The yoke links a stacker's swivelling spindle to its tilting tiller arm. From the spindle's axis, and up from the yoke's underside, it must hold: the arm's pivot in two bushes of 18 mm outside diameter, 42 toward the operator and 38.5 up; a 10 mm stop pin, 16 toward the operator at the same height; a gas spring's 8 mm pin, 57 toward the operator and 21.5 up; and an M8x1 switch on the left, 1.6 toward the operator and 53 up. The arm's two feet run 73 mm apart, outside it. A 25 mm spindle and, 40 mm behind it, a 12 mm swivel pin go through its base. A cover is screwed on 60 mm behind the axis, with two M5 screws 28 apart, 38.5 up. The spring pushes with 1,200 N, and a person with 300 N, 740 mm above the pivot. 100 a year.

Pushed against its stop, the arm multiplies the hand's force: 300 x 740 / 26 = 8.5 kN on the stop pin. The spring pushes the same way, 14.3 mm from the pivot, and adds 1,200 x 14.3 / 26 = 0.7 kN. Of these 9.2 kN, half is in each side of the yoke. In 5 mm sheet that presses on 10 x 5 = 50 mm² with 92 MPa, so 5 mm of S355 is enough.

I laser-cut one blank and fold up two ears and a back tab with 7.5 mm inside radii. One piece needs no weld between the ears and the base. The ears' outer faces are 70 mm apart, which leaves 1.5 mm on each side for the bushes' flanges and play.

Folding shifts holes by some tenths, so the pin and bush holes are reamed through both ears afterwards, in line. Those for the stop and spring pins are 0.02 mm under size and hold them by a press fit. The switch screws into a thread in the left ear. The back tab carries the M5 threads for the cover. The swivel pin's hole ends 1.4 mm from this tab's bend, which would pull it out of round, so it is left out of the blank and drilled after folding, from below.

The model, in OpenSCAD:

```openscad
// Tiller yoke, about the spindle's axis. z is the height above the floor, and the yoke's underside lies at 346.5; -y is toward the operator and -x is left.

$fn = 96;
eps = 0.01;

SPINDLE_D = 25;
YOKE_Z = 346.5;
YOKE_T = 5;
YOKE_R = 7.5;
YOKE_HALF = 35;
YOKE_BACK = 60;
PIVOT_Y = -42;
PIVOT_Z = 385;
PIVOT_D = 16;
STOP_ARM = 26;
STOP_D = 10;
EYE_PIN_D = 8;
YOKE_REAR = 26;
YOKE_TOP = PIVOT_Z + 26;
SWIVEL_PIN_R = 40;
SWIVEL_PIN_D = 12;
ARM_SWITCH_R = 43;
ARM_SWITCH_ANGLE = 20;
SPRING_FOOT = [-15, -17];
TURRET_SCREWS_X = [-14, 14];
TURRET_SCREW_Z = 385;
PIN_TIGHT = 0.02;

function polar(r, degrees, centre = [0, 0]) = centre + r * [cos(degrees), sin(degrees)];

module block(x0, x1, y0, y1, z0, z1) {
    translate([x0, y0, z0]) cube([x1 - x0, y1 - y0, z1 - z0]);
}

// A hole right through the base, along z.
module hole(d, spot) {
    translate([spot[0], spot[1], YOKE_Z - eps]) cylinder(d = d, h = YOKE_T + 2 * eps);
}

// A hole along x, from x0 to x1, at a spot given as [y, z].
module side_hole(d, spot, x0, x1) {
    translate([x0 - eps, spot[0], spot[1]])
        rotate([0, 90, 0]) cylinder(d = d, h = x1 - x0 + 2 * eps);
}

// A quarter bend from the sheet's edge on the x axis, toward +y and up.
module bend(width, t, r) {
    step = 360 / $fn;
    rotate([90, 0, 90])
        linear_extrude(width, center = true)
            polygon(concat(
                [[-eps, 0]],
                [for (a = [0 : step : 90]) [(t + r) * sin(a), t + r - (t + r) * cos(a)]],
                [[t + r, t + r + eps], [r, t + r + eps]],
                [for (a = [90 : -step : 0]) [r * sin(a), t + r - r * cos(a)]],
                [[-eps, t]]
            ));
}

// A bend and its plain flange, with the flange's top corners rounded.
module flange(width, t, r, length, corner) {
    bend(width, t, r);
    translate([0, t + r, t + r])
        rotate([90, 0, 0])
            linear_extrude(t)
                hull() {
                    translate([-width / 2, 0]) square([width, length - corner]);
                    for (s = [-1, 1])
                        translate([s * (width / 2 - corner), length - corner]) circle(corner);
                }
}

STOP_PIN_AT = [PIVOT_Y + STOP_ARM, PIVOT_Z];
SPRING_PIN_AT = [PIVOT_Y, PIVOT_Z] + SPRING_FOOT;
YOKE_HOLES = [
    [PIVOT_D + 2, [PIVOT_Y, PIVOT_Z]],
    [STOP_D - PIN_TIGHT, STOP_PIN_AT],
    [EYE_PIN_D - PIN_TIGHT, SPRING_PIN_AT]
];
ARM_SWITCH_AT = polar(ARM_SWITCH_R, ARM_SWITCH_ANGLE, [PIVOT_Y, PIVOT_Z]);

module tiller_yoke() {
    t = YOKE_T;
    r = YOKE_R;
    side = YOKE_HALF - t - r;
    front = PIVOT_Y - 24;
    rear = YOKE_REAR;
    back = YOKE_BACK - t - r;
    foot = YOKE_Z + t + r;

    difference() {
        union() {
            block(-side, side, front, back, YOKE_Z, YOKE_Z + t);
            translate([0, back, YOKE_Z])
                flange(2 * side, t, r, TURRET_SCREW_Z + 12 - foot, 6);
            for (s = [-1, 1])
                translate([s * side, (front + rear) / 2, YOKE_Z])
                    rotate([0, 0, -90 * s])
                        flange(rear - front, t, r, YOKE_TOP - foot, 19);
        }
        hole(SPINDLE_D + 0.2, [0, 0]);
        hole(SWIVEL_PIN_D + 0.2, [0, SWIVEL_PIN_R]);
        for (h = YOKE_HOLES)
            side_hole(h[0], h[1], -YOKE_HALF, YOKE_HALF);
        side_hole(8, ARM_SWITCH_AT, -YOKE_HALF, -YOKE_HALF + t);
        for (x = TURRET_SCREWS_X)
            translate([x, YOKE_BACK + eps, TURRET_SCREW_Z])
                rotate([90, 0, 0]) cylinder(d = 5, h = t + 2 * eps);
    }
}

tiller_yoke();
```
